Where the refrigerant line drops through an incubator's floor, chamber air must not leak down into the warm machine bay.
- The line passes through the centre of an upright plastic sleeve with a 46 mm bore. The sleeve's rim stands 25 mm above the chamber floor.
- With its soft insulation, the line is 22 mm across.
- The line is already brazed at both ends when this piece goes on, so it can't be threaded over an end.
- Must come out again by hand for service.
- Air at 4 to 60 °C, with condensation.
- 400 a year.

The gap to fill is (46 − 22)/2 = 12 mm all round, between a hard sleeve and soft insulation. A closed-cell foam ring suits this: it takes up no water and presses on both faces without glue.

The ring is 50 mm outside and 18 inside, so its wall is 16 mm and is squeezed by a quarter in the 12 mm gap. It is 8 mm thick and sits in the top of the sleeve, where fingers can reach it.

Because the line has no free end, the ring is slit from bore to rim on one side. It opens to go round the line, and the sleeve presses the slit shut. A laser cuts the outline from sheet and makes the slit in a single pass, 0.15 mm wide, so there is hardly any gap to close.

CAD program (CadQuery, mm):

```python
"""Line plug."""

import cadquery as cq

LINE_SLEEVE = (50, 2, 110)
PLUG_T = 8
SLIT = 0.15
LINE_PLUG = (LINE_SLEEVE[0], 16, PLUG_T)


def tube(d, wall, length):
    return (
        cq.Workplane("XY")
        .circle(d / 2)
        .extrude(length)
        .faces(">Z")
        .workplane()
        .hole(d - 2 * wall)
    )


def slit_plug(d, wall, t):
    """A foam ring that opens to go round what runs through a sleeve; the sleeve squeezes the slit shut."""
    slit = (
        cq.Workplane("XY")
        .box(d, SLIT, t, centered=(False, True, False))
        .translate((-d, 0, 0))
    )
    return tube(d, wall, t).cut(slit)


result = slit_plug(*LINE_PLUG)
```
